Each time a centrifuge's lid shuts, a steel striker drops through an opening in the plastic console, and this part takes the scrapes and the off-centre knocks of up to 20 N around that opening. Measured from the foremost point of the drum, which has a 195 mm radius, the striker is 27 mm wide and sweeps from 1.6 to 4.5 mm forward; two M3 screws with 5.7 mm heads stand 22 mm either side of centre and 5 mm forward; and the console's flat seat is 51 mm wide at its front edge, 13 mm forward, and widens evenly to 80 mm where it meets the drum. The seat's two front corners are rounded to 8 mm radius; the 51 mm is measured as if they were sharp. It is wiped with water and 70% ethanol, and 3,000 are needed a year.

Steel that slides and knocks here would scar bare plastic, so the opening gets a metal face. 304 stainless stands the wiping without paint that the striker could scrape off. The part is flat, so at 3,000 a year it is laser-cut from 1.52 mm sheet and tumbled to blunt its edges. The console supports it from below, so it needs little stiffness of its own.

The notch is 30 mm wide and open towards the drum. That leaves 1.5 mm each side of the striker and 2 mm in front of its sweep. A 5.5 mm strip closes the front, where an off-centre striker can land.

The rear edge follows the drum at 195.3 mm radius, 0.3 mm clear of it. The front and sides stay about 1 mm inside the seat, so no edge overhangs to catch a cloth. The 3.4 mm screw holes keep at least 4 mm of steel around them.

The model, in FreeCAD:

```python
"""Entry plate."""

import FreeCAD as App
import Part
from FreeCAD import Vector

THIN = 1.52
DRUM_R = 195
DECK_BOLTS, NOTCH = [(-22, -5), (22, -5)], (30, 13)

side = [(25, -12), (41, 7)]
corners = [Vector(x, y, 0) for x, y in side + [(-x, y) for x, y in side[::-1]]]
plate = Part.Face(Part.makePolygon(corners + corners[:1])).extrude(Vector(0, 0, THIN))
lower_corners = [
    e for e in plate.Edges if e.BoundBox.ZLength > THIN / 2 and e.CenterOfMass.y < 0
]
plate = plate.makeFillet(7, lower_corners)

cuts = [
    Part.makeCylinder(DRUM_R + 0.3, THIN, Vector(0, DRUM_R, 0)),
    Part.makeBox(*NOTCH, THIN, Vector(-NOTCH[0] / 2, -NOTCH[1] / 2, 0)),
]
cuts += [Part.makeCylinder(1.7, THIN, Vector(x, y, 0)) for x, y in DECK_BOLTS]
for tool in cuts:
    plate = plate.cut(tool)

result = plate.removeSplitter()
Part.show(result)
```
